Joins a servo motor to the bearing housing of a linear slide. Datum: the screw axis and the housing's end face.

- Housing: round spigot 36 mm in diameter, 3 long; four M5 threads, 10 deep, at y = ±18, z = ±17.
- Motor: 60 mm square flange, pilot 50 × 3, four M5 clearance holes on a 70 circle at 45°, shaft 14 × 30.
- Coupling: the motor's hub, 11 long, begins 7 mm inside the housing's end face. The shaft should fill it.
- Body to be closed: 75 wide, from 45 below the axis (the machine's surface, not to be touched) to 24 above.
- Loads: 1.4 kg of motor, its centre about 60 mm out; 1.9 N m peak torque.
- Motor and screw must be coaxial.
- 1,000 pieces a year, for dry halls.

Shaft length sets the thickness. The shaft must reach 7 + 11 = 18 mm past the housing's face, and 30 − 18 leaves 12 mm for the plate.

The load is small: 1.4 kg at 60 mm is 0.8 N m. Coaxiality matters more, so the plate is milled from 6061-T6 flat bar. The 36 mm bore for the spigot and the 50 mm recess for the pilot are cut in one clamping. The recess is 3.5 deep, so the 3 mm pilot cannot bottom.

The housing screws lie under the motor's flange, so their heads are sunk 8.5 mm, with 3.5 mm of metal left below. These counterbores cut into the recess's rim at four places, and the rest of the rim centres the pilot. The motor's M5 threads go through.

The plate is 75 wide and ends 0.5 mm above the machine's surface. Its edges are chamfered 0.4 mm.

The model, in CadQuery:

```python
"""Motor plate."""

import math
import cadquery as cq

WIDTH = 75
AXIS_Z = 45  # screw and motor
LEAD_IN = 0.5  # chamfer of the bore and the recess
EDGE_BREAK = 0.4  # chamfer of the plate's edges
CLEAR = {3: 3.4, 4: 4.5, 5: 5.5}
M5_COUNTERBORE = 9.5
M5_SEAT = 3.5  # metal left under a sunk M5 head
PLATE_LIFT = 0.5  # the plate ends this far above the machine's surface, so that it does not touch it
PLATE_T = 12
PLATE_TOP = 75
PLATE_R = 3
PLATE_BORE = 36
PLATE_SCREW = (18, 17)
RECESS_DEPTH = 3.5
MOTOR_PCD = 70
PILOT_D = 50
MOTOR_HOLE = MOTOR_PCD / 2 * math.cos(math.radians(45))

plate = (
    cq.Workplane("XY", origin=(0, 0, PLATE_LIFT - AXIS_Z))
    .box(PLATE_T, WIDTH, PLATE_TOP - PLATE_LIFT, centered=(False, True, False))
    .edges("|X and >Z")
    .fillet(PLATE_R)
    .faces("<X or >X")
    .edges()
    .chamfer(EDGE_BREAK)
)

plate = (
    plate.faces(">X")
    .workplane(origin=(0, 0, 0))
    .pushPoints([(0, 0)])
    .cboreHole(PLATE_BORE, PILOT_D, RECESS_DEPTH)  # H7, for the pilot of a 60 mm servo motor
)
plate = plate.faces("<X").edges(cq.selectors.RadiusNthSelector(-1)).chamfer(LEAD_IN)
plate = plate.faces(">X").edges(cq.selectors.RadiusNthSelector(-1)).chamfer(LEAD_IN)

plate = (
    plate.faces(">X")
    .workplane(origin=(0, 0, 0))
    .rarray(2 * PLATE_SCREW[0], 2 * PLATE_SCREW[1], 2, 2)
    .cboreHole(CLEAR[5], M5_COUNTERBORE, PLATE_T - M5_SEAT)
    .faces(">X")
    .workplane(origin=(0, 0, 0))
    .rarray(2 * MOTOR_HOLE, 2 * MOTOR_HOLE, 2, 2)
    .hole(5)  # tapped through
)

result = plate
```
